Design the piece that fixes a 42 mm gear motor inside a sealed box whose wall may not be pierced by screws. The datum is the centre of the gearhead's face, with its shaft pointing outward. The gearhead has a 25 mm spigot, 2 mm high, and four M3 threads on a 35 mm circle at 45 degrees. The box's wall lies 3.2 mm outward at shaft height and leans away by 0.6 degrees toward the top; a 19 mm bore in it is centred on the 8 mm shaft, which runs in a ball bearing farther out in the box, its middle 22.5 mm outward of the datum. A saddle in the box carries the motor's tail. Two bosses for 3.5 mm screws end 19 mm below the axis, 26 mm to either side and 7 mm behind the datum. The motor reacts with 1.44 N m at its peak, and the side load on its pinion is about 110 N, 47 mm outward of the datum. The box is dry. 40,000 pieces a year.

The piece is screwed to the gearhead first, then both go into the box together. It is a moulded PC-ABS plate, 3.0 mm thick at the bottom and 3.4 at the top, so it fills the wedge that the leaning wall leaves.

On one side a 25.3 mm recess takes the gearhead's spigot. On the other an 18.8 mm spigot enters the box's bore. These two place the motor roughly until its shaft's bearing centres it, and they stop it if the side load makes the screwed joints slip. The M3 heads are countersunk so that the plate can lie against the wall.

Two feet reach back over the bosses. Their slots are open at the rear, so the plate can be pushed home against the wall before the screws are tightened from above. The feet's screws stand 52 mm apart, so 1.44 N m becomes 1.44 / 0.052 = 28 N on each. The side load can act upright. It acts 24.5 mm beyond the shaft's bearing and the feet's screws stand 29.5 mm behind it, so it levers the feet with 110 × 24.5 / 29.5 = 91 N. That adds 46 N to each, so one of them holds up to 74 N.

The model, in CadQuery:

```python
"""Motor adapter. A bracket that is screwed to the gearhead first. It places it roughly in the wall's bore, takes up the draft of the box's wall, and stands on two slotted feet."""

import math
import cadquery as cq

WALL = 3.0
DRAFT = 0.6
CLEAR = 3.9
ADAPTER_SIZE = 38
ADAPTER_T = 3.2
SPIGOT_D = 25
NECK_BORE = 19
EAR_Y = 26
EAR_BACK = 7
GEARHEAD_SCREWS = [(17.5 * math.cos(math.radians(a)), 17.5 * math.sin(math.radians(a))) for a in range(45, 360, 90)]      # 42 mm gearhead: PCD 35 round a spigot of 25


def lean(length, draft=DRAFT):
    return abs(length) * math.tan(math.radians(draft))


def spun(profile):
    """A profile of (radius, height), revolved."""
    return cq.Workplane("XZ").polyline(profile).close().revolve(360, (0, 0, 0), (0, 1, 0))


half, wide = ADAPTER_SIZE / 2, EAR_Y + 6
right = [(wide, -half), (wide, 6 - half), (half, 6), (half, half)]
left = [(-x, y) for x, y in reversed(right)]
outline = cq.Sketch().polygon([*right, *left, right[0]]).vertices("not <Y").fillet(4)

adapter = (
    cq.Workplane("YZ")
    .polyline([(-half, 0), (half, 0), (half, ADAPTER_T + lean(half)), (-half, ADAPTER_T - lean(half))])
    .close()
    .extrude(wide, both=True)
    .intersect(cq.Workplane("XY").placeSketch(outline).extrude(4, taper=1))
    .union(spun([(0, 2), (NECK_BORE / 2 - 0.1, 2), (NECK_BORE / 2 - 0.15, 5.7), (NECK_BORE / 2 - 0.6, 6.2), (0, 6.2)]))
)

slot_top = CLEAR / 2 - EAR_BACK
slot = (
    cq.Sketch()
    .polygon([
        (-CLEAR / 2 - 0.2, -15),
        (CLEAR / 2 + 0.2, -15),
        (CLEAR / 2, slot_top),
        (-CLEAR / 2, slot_top),
        (-CLEAR / 2 - 0.2, -15),
    ])
    .vertices(">Y")
    .fillet(1.9)
)
for x in (EAR_Y, -EAR_Y):
    foot = cq.Workplane("XY", origin=(x, WALL / 2 - half, 0)).rect(12, WALL).extrude(-EAR_BACK - 5, taper=0.5)
    adapter = adapter.union(foot)
    adapter = adapter.cut(cq.Workplane("XZ", origin=(x, 4 - half, 0)).placeSketch(slot).extrude(5))

# spigot recess and shaft bore
adapter = adapter.cut(spun([
    (0, 0),
    ((SPIGOT_D + 0.3) / 2 + lean(2.1), 0),
    ((SPIGOT_D + 0.3) / 2, 2.1),
    (7 + lean(7 - 2.1), 2.1),
    (7, 7),
    (0, 7),
]))

screw = spun([(0, 0), (1.6, 0), (1.6, WALL - 1.76), (3.36, WALL), (3.4, 4), (0, 4)])       # for ISO 10642 M3
for x, y in GEARHEAD_SCREWS:
    adapter = adapter.cut(screw.translate((x, y, 0)))

result = adapter
```
